A robot's wrist joint needs a smooth passage for six 1.8 mm wires through its hollow motor shaft, which has a 13 mm bore and turns at up to 3,000 rpm. The passage turns with the slow output. Measured from its front seat, a 12.03 mm bore in the output flange holds it up to 17 mm, with an M3 set screw at 2.5 mm. A 12 mm lip seal runs on it from 21.5 to 24.5 mm, and a 12 × 18 × 4 mm ball bearing sits at 97.4 to 101.4 mm. An encoder ring slides over the rear end and must stop at 104.1 mm. The wires are threaded with their contacts on. Grease is present, and the only loads are seal and bearing friction. 600 are needed a year.

The seal and the bearing both want a true 12 mm surface, while the wires want all the bore they can get. I start from 304 stainless tube of 12.5 mm, face and chamfer it, and grind the outside to 11.98 mm over its whole length. One diameter then serves the flange, seal, bearing and encoder ring, and the tube can be drawn out to the rear.

At 3,000 rpm the seal's lip rubs at π × 12 mm × 50 per second = 1.9 m/s, so the surface must be ground, and hard as well. Lip seals commonly ask for about 45 HRC, and ordinary 304 tube is below 20: left bare, it would be grooved by the lip and let grease past. After grinding, I therefore have the tube carburised at low temperature, about 0.02 mm deep and to at least 700 HV, which is about 60 HRC. This hardens the steel itself, so there is no plating to flake off, and it stays stainless. The 10 mm bore leaves a wall of 1 mm, plenty for friction loads. Outside, 0.5 mm stays free all round in the spinning shaft. The length is 104.1 mm, from the seat to the encoder ring's stop. Both ends have 0.3 mm chamfers, inside for the wires and outside for the seal's lip.

The part in build123d (millimetres):

```python
"""Small cable tube, about z. Its front seat is at z = -15.5 and its rear end at z = 88.6."""

from types import SimpleNamespace
from build123d import *

BOARD_T = 1.6
STANDOFF_L = 10
TARGET_GAP = 0.5
SHIM_T = 1
HUB_WALL = 3.5
TUBE_STOP = 1.5


def joint_size(**sizes):
    """One size of joint. z runs from the housing's output face toward the cap, x toward the neck."""
    j = SimpleNamespace(**sizes)
    j.bore_r, j.race_r, j.race_w = j.bearing[0] / 2, j.bearing[1] / 2, j.bearing[2]
    j.cup_r = 1.27 * j.size  # a reducer's size is its flexspline's pitch diameter in tenths of an inch
    j.wave_r, j.gear_bore_r = j.cup_r - 0.9, round(j.cup_r + 1)
    j.end_r, j.lip_r = j.bore_r - 0.5, j.race_r - 2
    j.hub_r, j.tube_r = j.end_r + HUB_WALL, j.tube_d / 2
    j.front = j.cam_z - 5.5  # of the rotor shaft
    j.seal_z = j.gear_l - 2.5
    j.front_bearing = j.seal_z + j.shaft_seal[2] + 1
    j.stator_z = j.gear_l + j.race_w + 4
    j.rotor_z = j.stator_z + (j.stator_l - j.rotor_l) / 2
    j.shield_z = j.stator_z + j.stator_l + 3
    j.brake_z = j.shield_z + j.race_w + 3
    j.brake_top = j.brake_z + j.brake_l
    j.rear = j.brake_top + 3.3
    j.tube_bearing_z = j.rear + SHIM_T + 0.6
    j.target_z = j.tube_bearing_z + j.tube_bearing[2] + TARGET_GAP
    j.board_z = j.brake_z + j.post_l + 3
    j.tube_z = (TUBE_STOP + SHIM_T - j.gap - j.spigot_l, j.board_z - 2.4)
    j.boss_z = j.board_z + BOARD_T + STANDOFF_L
    j.seam_bore = round(0.977 * j.collar_r, 1)  # the seam ring is stretched on
    j.radial_z = j.gap + j.spigot_l / 2
    return j


SMALL = joint_size(
    name="Small", r=37, wall=3.5, neck_z=45, neck_r=35.5, neck_l=46, gap=8, seam_z=77, cap_z=107, cap_edge=7, window=23,
    gear_r=30, gear_l=27, flange_r=34.8, flange_z=(3, 8), ring_l=12, bolt_r=32.6, bolts=8, bolt=(2.5, 10), out_r=23, out_bolt_r=17.5, out_bolt=(3, 12), pilot_r=11, web=5,
    collar_r=34, spigot_r=31, spigot_l=10, pocket_r=24.5, radial=(3, 10), radials=6,
    bearing=(17, 26, 5), bearing_name="6803", seat_d=17.005, preload=60, stator_r=24, stator_l=17, rotor_r=13.5, rotor_l=14, tie_r=26.8, tie=(2.5, 45),
    cam_z=15, shaft_seal=(16, 22, 3), tube_seal=(12, 16, 3), tube_bearing=(12, 18, 4), tube_bearing_name="6701", gear_pin=(2, 8),
    shaft_bore=13, tube_d=12, tube_stock=12.5, tube_bore=10, brake_l=13, post_l=24, post_r=20, lead_hole=5, board_r=31, board_hole=5.5, board_flat=27, brake_socket=(19, -16), encoder_socket=(26.5, 290),
    size=17, build="flat type", ratio=100, motor_nm=0.32, rated=16, peak=37, watts=100, brake_nm=0.4, wire=1.8, plug_l=3, tube_mouth=15, neck_mouth=23.5, bus_pins=(-6, -2, 4), motor_pitch=2, pin_height=1.1,
    grams=dict(gear=(230, 150, 50), stator=115, rotor=35, brake=(110, 15), encoder=(8, 1, 2), tube_bearing=(2.2, 0.9)))


def chamfered(corners):
    """A closed outline; a corner with a third number is broken by that much."""
    points = []
    for before, corner, after in zip(corners[-1:] + corners[:-1], corners, corners[1:] + corners[:1]):
        here = Vector(corner[:2])
        points += [here + (Vector(other[:2]) - here).normalized() * corner[2] for other in (before, after)] if len(corner) > 2 else [here]
    return [(p.X, p.Y) for p in points]


def outline(corners, plane=Plane.XY):
    """A sketch through corners; a corner with a third number is rounded with that radius."""
    with BuildSketch(plane) as sketch:
        with BuildLine():
            Polyline(*[c[:2] for c in corners], close=True)
        make_face()
        for c in (c for c in corners if len(c) > 2):
            fillet(sketch.vertices().sort_by_distance((c[0], c[1], 0))[0], c[2])
    return sketch.sketch


def section(corners):
    """The half section (radius, z) of a round piece."""
    return outline(chamfered(corners), Plane.XZ)


def cable_tube_profile(j, stock=0):
    (front, rear), bore, r = j.tube_z, j.tube_bore / 2, j.tube_r - 0.008 + stock
    return [(bore, front, 0.3), (r, front, 0.3 + stock), (r, rear, 0.3 + stock), (bore, rear, 0.3)]


def turned(profile):
    with BuildPart() as part:
        revolve(section(profile), Axis.Z)
    return part.part


j = SMALL

# 304 stainless; after grinding, carburised at low temperature for the seal's lip: about 0.02 deep, at least 700 HV
result = turned(cable_tube_profile(j))
```
